This deck carries a centrifuge's motor and guard ring across the cabinet; 200 are needed a year. Measured from the cabinet's centre (x) and front (y), the spindle stands at 0, 318. Round it come a 140 mm motor that hangs through the deck, three M8 rubber mounts at radius 100 (90°, 210°, 330°), and a ring of 258 mm inner radius, 6 thick. Columns 30 mm square support it at x ±249, y 34 and 551.

A bulkhead's back at y 4.5 takes M5 screws at x ±75 and ±225, 32 above the deck; M4 screws at x ±150 sit 17 above it. Pipes of 9.5 mm pass at (−161, 493) and (−229, 226), cables at (−170, 72), (0, 210) and (0, 153). The cabinet is 551 wide inside, but only 545 between two side rails, whose tops stand 2 above the deck's underside; it ends at y 583.5. Motor and rotor weigh 28 kg; in a burst, lock posts at x ±175, y 28 pull up with 10 kN each.

The posts' 10 kN decides this part, not the 28 kg of motor and rotor. I take 5 mm S235, which welds to columns, ring and posts, and fold up a front flange 45 mm high. It runs close in front of the posts and stiffens the edge between them and the columns, 74 mm further out. I expect yielding to begin near 10 kN, so a burst test must confirm it. The flange's front face lies at y 4.5 and takes the bulkhead's M5 and the M4 threads directly.

The plate is 542 mm wide and ends at y 582, flush with the ring's outside, which leaves 1.5 mm to the rear. A 150 mm hole gives the motor 5 mm all round to sway. The pipes get 16 mm holes; the cables get 40, 20 and 10 mm, with room for grommets. All openings are laser cut in the flat, then one bend finishes the form.

The model, in OpenSCAD:

```openscad
// Motor deck. x and y are the brief's; z = 0 is the underside, so heights above the deck count from z = 5.

$fn = 96;
eps = 0.1;

CLEAR_8 = 9;  // clearance hole
TROUGH_Z = 156;
FOOT_H = 34;
SKIN = 1.5;
PLATE = 3;
BASE_Z = TROUGH_Z + FOOT_H;
GRILLE_H = 310;
GRILLE_SCREW_PITCH = 150;
AXIS_Y = 318;
DECK_Z = 475;
DECK_T = 5;
DECK_BEND = 6;
DECK_HALF = 271;
DECK_LIP = 45;
DECK_HOLE = 150;
GUARD_R = 258;
GUARD_T = 6;
DECK_BACK = AXIS_Y + GUARD_R + GUARD_T;  // flush with the guard ring: the 1.5 left at the cabinet's rear takes up the scatter of cabinet and deck
BULKHEAD_BACK = SKIN + PLATE;
DECK_WAY = [-170, 72];
WIDE_WAY = 40;
CODE_WAY_R = 108;
GROMMET_D = 20;
BOWL_R = 230;
BOWL_T = 1;
PROBE_R = 165;
PROBE_WAY = 10;
COIL_D = 9.5;
COIL_START = 140;
COIL_SWEEP = 6 * 360 + 45;
COIL_R = BOWL_R + BOWL_T + COIL_D / 2;  // a cooling coil lies tight round the chamber's bowl; its two ends are the pipes that pass the deck
TAIL_BEND = 30;
TAIL_RUN = 42;
TAIL_WAY = 16;
MOUNT_R = 100;
MOUNT_TURNS = [90, 210, 330];

DECK_UNDER = DECK_Z - DECK_T;
BULKHEAD_SCREW_Z = DECK_Z + 32 - DECK_UNDER;
GRILLE_SCREW_Z = BASE_Z + GRILLE_H - 8 - DECK_UNDER;

lip_y = BULKHEAD_BACK + DECK_T + DECK_BEND;

function arc(c, r, from, to, n = 24) =
    [for (i = [0 : n]) let (a = from + (to - from) * i / n) c + r * [cos(a), sin(a)]];

// Side view of the deck and its front lip: y across, z up.
module profile() {
    bend = [lip_y, DECK_T + DECK_BEND];
    polygon(concat(
        [[DECK_BACK, DECK_T], [DECK_BACK, 0]],
        arc(bend, DECK_BEND + DECK_T, 270, 180),
        [[BULKHEAD_BACK, DECK_LIP], [BULKHEAD_BACK + DECK_T, DECK_LIP]],
        arc(bend, DECK_BEND, 180, 270)
    ));
}

// A hole down through the deck.
module way(d) {
    translate([0, 0, -eps])
        cylinder(d = d, h = DECK_T + 2 * eps);
}

// A hole through the front lip.
module lip_hole(x, z, d) {
    translate([x, BULKHEAD_BACK - eps, z])
        rotate([-90, 0, 0])
            cylinder(d = d, h = DECK_T + 2 * eps);
}

difference() {
    translate([-DECK_HALF, 0, 0])
        rotate([90, 0, 90])
            linear_extrude(2 * DECK_HALF)
                profile();

    translate(DECK_WAY) way(WIDE_WAY);

    translate([0, AXIS_Y]) {
        way(DECK_HOLE, $fn = 192);
        translate([0, -CODE_WAY_R]) way(GROMMET_D);
        translate([0, -PROBE_R]) way(PROBE_WAY);

        // the coil's suction and inlet tails
        rotate(COIL_START)
            translate([COIL_R, -TAIL_BEND]) way(TAIL_WAY);
        rotate(COIL_START + COIL_SWEEP)
            translate([COIL_R, TAIL_RUN + TAIL_BEND]) way(TAIL_WAY);

        // motor mount screws
        for (a = MOUNT_TURNS)
            rotate(a) translate([MOUNT_R, 0]) way(CLEAR_8);
    }

    // bulkhead screws
    for (k = [-1.5, -0.5, 0.5, 1.5])
        lip_hole(k * GRILLE_SCREW_PITCH, BULKHEAD_SCREW_Z, 5);

    // grille top screws
    for (s = [-1, 1])
        lip_hole(s * GRILLE_SCREW_PITCH, GRILLE_SCREW_Z, 4);
}
```
